Design the left leg of a toy rabbit, used in front and behind: 400,000 a year. It swings for show and never touches the floor.

Datum: the pivot axis, 0.5 mm outside the trunk's flank.

- A hub 8 mm across ends 3.2 mm outside the datum. Its end has a 4.95 mm socket, 3.5 deep, crossed by a 1.4 mm slot that rises 31.5° toward the tail. A 2.2 × 8 screw comes through the socket's 1.6 mm floor.
- The flank has a notch centred 11.5 mm ahead of the pivot, 11.3 high, 7.5 long (6.9 at its upper and lower ends), reaching 5.7 inward from the datum. It must stop the leg at 13° each way. At the front leg's notch the flank curves away to about 2 mm inside the datum.
- The floor is 54 mm below the pivot.
- The other leg pivots 65 mm away and swings the opposite way; they may not touch.
- The carton leaves 23 mm outward.

A child may push the foot with 20 N.

A hollow leg, open toward the trunk, comes out of a plain two-part mould. I use ABS with a 1.25 mm wall.

The socket takes the hub in an 8.6 mm bore. A 4.8 mm boss enters the hub's end and takes the screw, while two ribs in the slot carry the torque, so the screw only holds.

A 6 mm peg reaches 3.6 mm inward from the rim, into the notch, and meets its ends at 13°. A 20 N push 50 mm below the pivot gives 20 × 50/11.5 = 87 N on the peg. On the front leg this acts about 3 mm from the rim, and bends the 6 by 3.6 mm tube with 87 × 3/18.5 = 14 MPa. Two ribs tie the peg to the socket.

The sole lies just under 50 mm below the pivot. With heel or toes down at 13°, at least about 2.2 mm of floor clearance remains. The feet then pass the other leg's by about 1 mm.

The part in FreeCAD (millimetres):

```python
"""Leg left."""

import math

import FreeCAD as App
import Part
from FreeCAD import Vector

WALL, LEG_WALL = 1.6, 1.25  # trunk; legs
SKIN_DRAFT = 1.5
DRAFT = 0.6
ROOT = WALL / 4
PILOT = 1.7
BOSS = 4.8
SEAM_Z = 54
PIVOT_X, LEG_Y = (-30, 35), 33.8
HUB_D = 8
LEG = (  # hip round the heel to the toes, from the pivot: x and z of the front edge, x and z of the rear edge, thickness, n
    (0, 18.5, 0, 18.5, 0, 2), (-10.5, 15, 10.5, 15, 8.5, 2.1), (-17, 4.5, 17, 4.5, 13.7, 2.2), (-18, -8, 17, -7, 13.5, 2.2), (-16, -21, 15, -20, 11.5, 2.2),
    (-14, -28, 19, -30, 11.7, 2.1), (-13, -31.5, 23, -41, 12.5, 2.2), (-13, -33.3, 18.5, -48.5, 13.8, 2.6), (-13.5, -34.6, 6, -49.5, 15.3, 3.4),
    (-14.5, -36, -6, -49.7, 15.5, 3.5), (-16, -38.5, -14, -49, 13, 3), (-18, -44.5, -18, -44.5, 0, 2))
TOES = ((-12, -41.7, 11.5, 7.2, 7, 3), (-10, -42.5, 11, 6.7, 11.5, 3))  # x, z, half length, half height, width, n
LEG_RING = 11
LEG_SHOULDER = 33.5
KEY_T = 1.2
STOP_R = 11.5
STOP_D = 6
STOP_REACH = 3.6
LEVER = 17
CRANK = (sum(PIVOT_X) / 2, SEAM_Z)
LEVER_TILT = math.degrees(math.asin(LEVER / (CRANK[0] - PIVOT_X[0])))
X, Y, Z = Vector(1, 0, 0), Vector(0, 1, 0), Vector(0, 0, 1)


def running(steps):
    """The running total of the steps, from 0."""
    totals = [0.0]
    for step in steps:
        totals.append(totals[-1] + step)
    return totals


def spline(points, start, end):
    """A cubic spline through points at parameters 0, 1, 2..., with the given derivatives at its ends."""
    last = len(points) - 1
    ways = [start, *((q - p) * 0.5 for p, q in zip(points, points[2:])), end]
    for _ in range(30):  # settles on the slopes that make the curvature continuous
        for k in range(1, last):
            ways[k] = ((points[k + 1] - points[k - 1]) * 3 - ways[k - 1] - ways[k + 1]) * 0.25
    inner = [points[k] * 2 - points[k + 1] + (ways[k] * 2 + ways[k + 1]) * (1 / 3) for k in range(1, last)]
    poles = [points[0], points[0] + start * (1 / 3), *inner, points[-1] - end * (1 / 3), points[-1]]
    curve = Part.BSplineCurve()
    curve.buildFromPolesMultsKnots(poles, [4] + [1] * (last - 1) + [4], [float(k) for k in range(last + 1)], False, 3)
    return curve.toShape()


def arch(a, b, crown, n, lean_a, lean_b):
    """One section: from rim point a over the crown to rim point b. n: 2 is an ellipse, 3 is full. Both feet lean inward by the draft."""
    middle, across = (a + b) * 0.5, (b - a) * 0.5
    up = crown - middle + (lean_a + lean_b) * ((crown.z - a.z) / 2)
    narrow = min((lean_a - lean_b).dot(across) * (crown.z - a.z) / 2 / across.Length ** 2, 0.5)
    turns = [(math.copysign(abs(math.cos(t)) ** (2 / n), math.cos(t)), math.sin(t) ** (2 / n)) for t in (k * math.pi / 120 for k in range(1, 120))]
    fine = [(-1, 0), *((-c * (1 - narrow * s), s) for c, s in turns), (1, 0)]
    run = running(math.dist(p, q) for p, q in zip(fine, fine[1:]))
    points = [a]
    for k in range(1, 12):
        s = run[-1] * k / 12
        i = sum(r <= s for r in run) - 1
        c, h = (p + (q - p) * (s - run[i]) / (run[i + 1] - run[i]) for p, q in zip(fine[i], fine[i + 1]))
        points.append(middle + across * c + up * h)
    start, end = [(across * narrow + up * way) * (run[-1] / 12) for way in (1, -1)]
    return Part.Wire([spline([*points, b], start, end), Part.makeLine(b, a)])


def guide(points, knots):
    """A smooth curve through the points at the given parameters."""
    curve = Part.BSplineCurve()
    curve.interpolate(Points=[Vector(*p) for p in points], Parameters=knots)
    return curve.toShape()


def stations(rows, wall):
    """Sections at even steps along curves through the rows, set in by wall."""
    tips = rows[0][4] == 0, rows[-1][4] == 0
    past = lambda r: (r[2], r[3], r[0], r[1], -r[4], r[5])
    table = [past(r) for r in rows[2:0:-1] if tips[0]] + list(rows) + [past(r) for r in rows[-2:-4:-1] if tips[1]]
    knots = running(math.dist(p[:5], q[:5]) ** 0.75 for p, q in zip(table, table[1:]))
    guides = zip(*(((r[0], r[1], 0), (r[2], r[3], 0), ((r[0] + r[2]) / 2, (r[1] + r[3]) / 2, r[4]), (k, r[5], 0)) for k, r in zip(knots, table)))
    curves = [guide(points, knots) for points in guides]
    first, last = knots[2] + 1.2 if tips[0] else 0, knots[-3] - 1.2 if tips[1] else knots[-1]
    sink, slope, count = Z * (0.2 + wall / 3), math.tan(math.radians(SKIN_DRAFT)), 3 * len(rows)
    for t in (first + (last - first) * k / (count - 1) for k in range(count)):
        a, b, crown, full = (curve.valueAt(t) for curve in curves)
        in_a, in_b, down = (curve.derivative1At(t).cross(way).normalize() for curve, way in zip(curves, (Z * -1, Z, a - b)))
        yield a + in_a * wall - sink, b + in_b * wall - sink, crown + down * wall, full.y, in_a * slope, in_b * slope


def hull(rows, wall=0.0):
    """A smooth half body on the XY plane through rows (ax, ay, bx, by, height, n); a lies to the right on the way, and a row of no height is a round tip.
    With wall: the room inside it, which reaches a little under the plane."""
    body = Part.makeLoft([arch(*station) for station in stations(rows, wall)], True, False, False, 8)
    return body.common(Part.makeBox(200, 200, 100, Vector(-100, -100, -wall / 5)))


def oval(x, y, half_x, half_y, height, n):
    """Rows of a cushion on an oval."""
    return tuple((x + half_x * c, y - half_y * s, x + half_x * c, y + half_y * s, height * s, n) for c, s in ((-1, 0), (-0.8, 0.64), (0, 1), (0.8, 0.64), (1, 0)))


def post(at, d, length, draft=DRAFT, turn=0):
    """A drafted boss or cored hole that is d across at its start, and grows along -Y. turn: where its seam line lies, in degrees about Y."""
    cone = Part.makeCone(d / 2, d / 2 + length * math.tan(math.radians(draft)), length)
    cone.Placement = App.Placement(at, App.Rotation(Y, turn) * App.Rotation(X, 90))
    return cone


def pilot(at, depth):
    """A cored pilot hole for a tapping screw, with its lead-in."""
    return post(at, PILOT, depth, -DRAFT).fuse(post(at, PILOT + 0.5, 0.4, -45))


def block(at, way, length, width, height, draft=DRAFT):
    """A drafted rib or pocket on a rectangle along X and Z, which narrows along way."""
    inset = height * math.tan(math.radians(draft))
    ends = []
    for middle, x, z in ((at, length / 2, width / 2), (at + way * height, length / 2 - inset, width / 2 - inset)):
        corners = [middle + Vector(i * x, 0, k * z) for i, k in ((-1, -1), (1, -1), (1, 1), (-1, 1), (-1, -1))]
        ends.append(Part.makePolygon(corners))
    return Part.makeLoft(ends, True, True)


def roots(part):
    """The inside corners round the ring, the peg and the braces; those on the seam are left out."""
    return [e for e in part.Edges if e.CenterOfMass.y < -0.5 and e.BoundBox.YMax < 0.5 and abs(e.CenterOfMass.z) < 9]


proud, tip, between = LEG_Y - LEG_SHOULDER, Vector(-STOP_R, STOP_REACH, 0), Vector(-STOP_R / 2, 0, 0)
hub = Vector(0, proud, 0)

# the seam lines of the ring and the peg run inside a brace
ring = post(hub, LEG_RING, 20, turn=205)
peg = post(tip, STOP_D, 20, turn=-51).cut(post(tip, STOP_D - 2 * KEY_T, 20, -DRAFT))
braces = block(between, -Y, STOP_R, STOP_D - 0.4, 15, -DRAFT)
braces = braces.cut(block(between, -Y, 2 * STOP_R, STOP_D - 2 * KEY_T + 0.2, 15))
braces = braces.cut(post(tip, STOP_D - KEY_T, 20))

# outer skin, with stock above the seam for the ring and the peg
shell = hull(LEG).fuse([hull(oval(*toe)) for toe in TOES]).rotated(Vector(), X, 90)
shell = shell.fuse(Part.makeBox(20.4, 5, 11.2, Vector(-14.7, -1, -5.6))).removeSplitter()

# the room inside and all the space above the seam, less the ring, the peg and the braces
room = hull(LEG, LEG_WALL).fuse(hull(oval(*TOES[0]), LEG_WALL)).rotated(Vector(), X, 90)
room = room.fuse(Part.makeBox(60, 10, 80, Vector(-30, 0, -55)))
room = room.cut([ring, peg, braces])
room = room.makeFillet(ROOT, roots(room))
shell = shell.cut(room)

# hub socket round the screw boss and its key
key = block(Vector(0, -12, 0), Y, 2 * LEG_RING, KEY_T + 0.25, 12 + proud).rotated(Vector(), Y, -LEVER_TILT)
socket = post(hub, HUB_D + 0.6, 11.5, -DRAFT, -LEVER_TILT)
socket = socket.cut([post(hub, BOSS, 12, turn=-LEVER_TILT), key])
shell = shell.cut(socket)
shell = shell.cut(pilot(hub, 11.5))

result = shell
Part.show(result)
```
